The turbopump's rotor floats in magnetic bearings at 48,000 rpm. If they fail, two dry ball bearings catch it. Your part closes the pump from below and holds the lower of these bearings.

Datum: the pump's axis, with z = 0 at the aluminium base's underside and z up.
- **Base:** a 48 mm bore, and four M4 threads on a radius of 38 mm. The underside is flat out to 63 mm from the axis.
- **Catch bearing:** 21 x 12 x 5 mm, of class P4 and with the wide internal clearance C4, with its upper face at z = 7 mm. The rotor floats 0.15 mm clear of its inner ring, radially and from above, so the bearing must sit true to the base's bore. The inner ring must turn freely.
- **Shaft end:** 11.7 mm across, down to z = 1 mm.
- **Magnet ring:** fills the base's bore from z = 7 mm up, and rests on your part.

There is vacuum above and room air below. The base is water-cooled but may reach 75 °C. Plan for 200 a year.

With only 0.15 mm between rotor and catch bearing, centring matters most. The cover is turned from 6061-T6, the base's own metal, so both grow alike when warm. Its spigot fits the 48 mm bore with 0.015 mm of play on the radius, and its top carries the magnet ring.

The bearing's seat is 20.978 mm across, 0.022 mm tight. Aluminium outgrows the steel ring as it warms. At the worst tolerances the seat should grip to about 75 °C, which is still to be tested. A shoulder carries only the outer ring. Inside it, an 18 mm recess down to z = 0 leaves the inner ring free and the shaft's end 1 mm clear.

The plate is 90 mm across and 6 mm thick. Room air bends it by at most 1.24 × 0.101 × (38 / 6)² = 5 MPa. An O-ring of cord 1.78 mm lies in its face at a radius of 28 mm, between bore and screws, squeezed by 24%.

The part in FreeCAD (millimetres):

```python
"""Pump cover."""

import FreeCAD as App
import Part
from FreeCAD import Vector
from math import cos, radians, sin

COLUMN_BORE_R = 24
PUMP_COVER_SCREW_R = 38
TOUCHDOWN = (21, 12, 5)
PILOT_PLAY = 0.015
TOUCHDOWN_PRESS = 0.022  # on the diameter; the aluminium seats still grip when the pump is hot
COVER_SPIGOT_H = 7
CLEARANCE = {4: 4.5}
FACE_SEALS = {"Pump cover seal": (28, 1.78)}
GROOVE_DEPTH = 0.76
GROOVE_WIDTH = 1.33


def polar(r, angle, z=0):
    return Vector(r * cos(radians(angle)), r * sin(radians(angle)), z)


def circle_of(r, count, z=0, start=0):
    return [polar(r, start + 360 * k / count, z) for k in range(count)]


def about(size, middle=0):
    return middle - size / 2, middle + size / 2


def ring(rs, zs):
    base, height = Vector(0, 0, zs[0]), zs[1] - zs[0]
    return Part.makeCylinder(rs[1], height, base).cut(Part.makeCylinder(rs[0], height, base))


def face_groove(name):
    """The groove of a round seal in the face at z = 0."""
    r, cord = FACE_SEALS[name]
    return ring(about(GROOVE_WIDTH * cord, r), (-GROOVE_DEPTH * cord, 0))


TOUCHDOWN_SEAT_R = (TOUCHDOWN[0] - TOUCHDOWN_PRESS) / 2


def make_pump_cover():
    spigot, seat = COLUMN_BORE_R - PILOT_PLAY, COVER_SPIGOT_H - TOUCHDOWN[2]
    cover = Part.makeCylinder(45, 6, Vector(0, 0, -6))
    cover = cover.fuse(Part.makeCylinder(spigot, COVER_SPIGOT_H)).removeSplitter()
    cover = cover.cut(Part.makeCylinder(9, COVER_SPIGOT_H))
    cover = cover.cut(Part.makeCylinder(TOUCHDOWN_SEAT_R, TOUCHDOWN[2], Vector(0, 0, seat)))
    cover = cover.cut(face_groove("Pump cover seal"))
    for at in circle_of(PUMP_COVER_SCREW_R, 4, -6, 45):
        cover = cover.cut(Part.makeCylinder(CLEARANCE[4] / 2, 6, at))
    return cover.removeSplitter()


result = make_pump_cover()
Part.show(result)
```
